Design the belt for a toy conveyor that lifts loose items of up to 30 g up a slope of 21 degrees.

- It runs round two end stations 170 mm apart, with a third on the line between them. All wheels are 36 mm across. The centres are fixed and nothing adjusts the tension.
- Each station has two wheel discs. Each disc's rim has a groove 2.4 mm wide at its mouth, 1.2 mm at its floor and 1.6 mm deep, centred 5.8 mm from the belt's middle.
- Items are up to 18 mm wide.
- A motor mount stands 12.7 mm from the belt's middle on one side.
- One end station drives, at 45 rpm either way. Load and friction together need about 0.4 N of pull.
- It is used indoors and may stay fitted for years.
- 50,000 a year.

With fixed centres, the belt has to supply its own tension. The path round the rims is 453 mm, so I mould a closed loop of TPE, 85 Shore A, 444 mm round inside. The 2% stretch gives an estimated 4 N in each run when new and about half that after relaxing, to be tested. Either is ample for 0.4 N of pull.

It is 22 mm wide, which leaves 1.7 mm to the motor mount. Two rows of lugs, 1.3 mm high and tapered, run in the wheels' grooves and keep it there.

To bend easily it is a 1 mm band with 46 slats that bring it to 2 mm. Windows between the slats leave 7.6 mm of band width. The loop is moulded round a mandrel inside four segments, so slat flanks and window ends lean 25 degrees to let the segments draw off.

The part in build123d (millimetres):

```python
"""Belt. The origin is on one end station's axis, at the belt's middle; the other end station lies along +x, and the belt's width along z."""

import math
from build123d import *

LENGTH = 210
DISC_D = 36
RIM_W = 4.4
HUB_H = 5.3
COLLAR_L = 5.4
PAIR_W = 2 * HUB_H + COLLAR_L  # over the two discs of a station
BELT_W, BELT_T, BAND_T, SLATS = 22, 2, 1, 46
BELT_GRIP = 1.5
LOOP_R = DISC_D / 2 - BELT_GRIP
SLAT_DRAFT = 25  # the slats' flanks and the windows' ends lean, so that the mould's four segments draw clear of the bends
SLAT_L, SLAT_T, TREAD_L = 6.6, 1.6, 4.4
NOTCH_W, NOTCH_L = 2.6, 2
GAP_L, MID_GAP_W, SIDE_GAP_W, SIDE_GAP_Y = 2.6, 8.4, 3, 8
LUG_Y = (PAIR_W - RIM_W) / 2
LUG_L, LUG_W, LUG_H, LUG_TIP_L, LUG_TIP_W = 6, 1.8, 1.3, 2, 0.9
CENTRES = LENGTH - DISC_D - 2 * BELT_T


def tan(angle):
    return math.tan(math.radians(angle))


SIDES = (-1, 1)
STANDING = (Align.CENTER, Align.CENTER, Align.MIN)


def belt_places(shift):
    """A place for each slat (shift 0) or gap (0.5) on the belt's inner face: x along the belt, y across it, z outward. A gap lies on the crown of each bend."""
    bend = math.pi * (LOOP_R + BAND_T / 2)
    half, places = CENTRES + bend, []
    for k in range(SLATS):
        run, along = divmod((CENTRES + bend / 2 + (k + shift + 0.5) * 2 * half / SLATS) % (2 * half), half)
        turn = 180 * max(along - CENTRES, 0) / bend
        place = Pos(min(along, CENTRES) - CENTRES / 2, 0) * Rot(0, 0, -turn) * Pos(0, LOOP_R) * Rot(-90, 0, 0)
        places.append(Pos(CENTRES / 2, 0) * Rot(0, 0, 180 * run) * place)
    return places


def belt_slat():
    """One slat with its notched tread and its two guide lugs."""
    with BuildPart() as slat:
        for bottom, top, length, width in ((BAND_T / 2, SLAT_T, SLAT_L, BELT_W), (SLAT_T, BELT_T, TREAD_L, BELT_W - 1)):
            with BuildSketch(Plane.XZ):
                with Locations((0, bottom)):
                    Trapezoid(length, top - bottom, 90 - SLAT_DRAFT, align=(Align.CENTER, Align.MIN))
            extrude(amount=width / 2, both=True)
        with Locations((TREAD_L / 2, 0, SLAT_T)), GridLocations(0, 2 * LUG_Y, 1, 2):
            Box(2 * NOTCH_L, NOTCH_W, BELT_T, align=STANDING, mode=Mode.SUBTRACT)
        for side in SIDES:
            with BuildSketch(Plane.XY.offset(BAND_T / 2)):
                with Locations((0, side * LUG_Y)):
                    Rectangle(LUG_L, LUG_W)
            with BuildSketch(Plane.XY.offset(-LUG_H)):
                with Locations((0, side * LUG_Y)):
                    Rectangle(LUG_TIP_L, LUG_TIP_W)
            loft(ruled=True)
    return slat.part


def belt_windows():
    """The three windows between two slats."""
    flare = BAND_T * tan(SLAT_DRAFT)
    with BuildPart() as windows:
        for y, width in ((0, MID_GAP_W), (-SIDE_GAP_Y, SIDE_GAP_W), (SIDE_GAP_Y, SIDE_GAP_W)):
            with BuildSketch(Plane.XZ.offset(y)):
                Polygon((flare - GAP_L / 2, -BAND_T), (GAP_L / 2 - flare, -BAND_T), (GAP_L / 2 + 2 * flare, 2 * BAND_T), (-GAP_L / 2 - 2 * flare, 2 * BAND_T), align=None)
            extrude(amount=width / 2, both=True)
    return windows.solids()


with BuildPart() as belt:
    with BuildSketch():
        with Locations((CENTRES / 2, 0)):
            SlotCenterToCenter(CENTRES, 2 * (LOOP_R + BAND_T))
            SlotCenterToCenter(CENTRES, 2 * LOOP_R, mode=Mode.SUBTRACT)
    extrude(amount=BELT_W / 2, both=True)
    windows = belt_windows()
    with Locations(*belt_places(0.5)):
        add(windows, mode=Mode.SUBTRACT)
    slat = belt_slat()
    with Locations(*belt_places(0)):
        add(slat)

result = belt.part
```
